- Job: one of four mounts that hold a head pad off the curved front of a rehabilitation chair's tower.
- Tower skin: 2 mm steel sheet with an 18 mm hole at each mount.
- Pad: the back of its plywood board lies 3.7 mm in front of the skin. An M8 T-nut sits in the 12 mm board, in line with the hole.
- The pad is fixed by an M8 x 30 cap screw put in from behind the skin. At least 8 mm of its thread should engage.
- The pad hides the front of the skin. Behind it there is free room for tools.
- Load: a head leaning back, and the screw's clamping force. The thin skin must not be drawn forward.
- Indoors, coated together with the tower.
- 600 a year.

The screw has to clamp against something solid, because 2 mm sheet would dish. The boss is therefore a headed sleeve that carries the clamping force from the screw's head straight to the board.

It is S235, turned, drilled and parted from bar, and it welds to the steel skin from behind, where the seam is hidden.

- The head is 26 mm across and 3.5 mm thick. It fills the 3.7 mm gap with 0.2 mm to spare and overlaps the 18 mm hole by 4 mm all round, so the boss can't be pushed through the skin.
- The shank is 17.6 mm, which leaves 0.2 mm a side in the hole for placing it.
- The whole boss is 20 mm long. A 30 mm screw then reaches 10 mm into the board and engages about 9 mm of the T-nut.
- The bore is 9 mm, a clearance hole for M8.
- A 0.5 mm chamfer at the shank's end leads it into the skin.

CAD program (build123d, mm):

```python
"""Pad boss. Its head lies between the head pad's board and the skin, and it is welded from inside."""

import math
from build123d import *

CLEAR = {3: 3.4, 4: 4.5, 5: 5.5, 6: 6.6, 8: 9, 10: 11, 12: 13.5}  # clearance holes by thread


def sin(degrees):
    return math.sin(math.radians(degrees))


def tan(degrees):
    return math.tan(math.radians(degrees))


PAD_BOSS_D, PAD_BOSS_L, PAD_BOSS_HEAD = 18, 20, (26, 3.5)


def rounded_path(points, closed=False):
    """Lines through (point, corner radius) pairs, joined by tangent arcs."""
    spots, stops, edges = [Vector(p) for p, _ in points], [], []
    for k, (p, (_, r)) in enumerate(zip(spots, points)):
        if not r:
            stops.append((p, None, p))
            continue
        a, b = (spots[k - 1] - p).normalized(), (spots[(k + 1) % len(spots)] - p).normalized()
        half = a.get_angle(b) / 2
        stops.append((p + a * (r / tan(half)), p + (a + b).normalized() * (r / sin(half) - r), p + b * (r / tan(half))))
    for k, (start, middle, end) in enumerate(stops):
        if middle is not None:
            edges.append(Edge.make_three_point_arc(start, middle, end))
        following = stops[(k + 1) % len(stops)][0]
        if (closed or k < len(stops) - 1) and (following - end).length > 1e-6:
            edges.append(Edge.make_line(end, following))
    return Wire(edges)


def outline(points):
    """A face from corners (u, v) or (u, v, radius), looking along +z."""
    face = Face(rounded_path([(p[:2], p[2] if len(p) > 2 else 0) for p in points], closed=True))
    return face if face.normal_at().Z > 0 else -face


def turned(profile):
    """A half section of corners (radius, z), to revolve about z."""
    return Plane.XZ * outline(profile)


r, bore, head, neck = (PAD_BOSS_D - 0.4) / 2, CLEAR[8] / 2, PAD_BOSS_HEAD[0] / 2, PAD_BOSS_HEAD[1]
with BuildPart() as part:
    revolve(turned([(bore, 0), (head, 0), (head, neck), (r, neck), (r, PAD_BOSS_L - 0.5), (r - 0.5, PAD_BOSS_L), (bore, PAD_BOSS_L)]), Axis.Z)

result = part.part
```
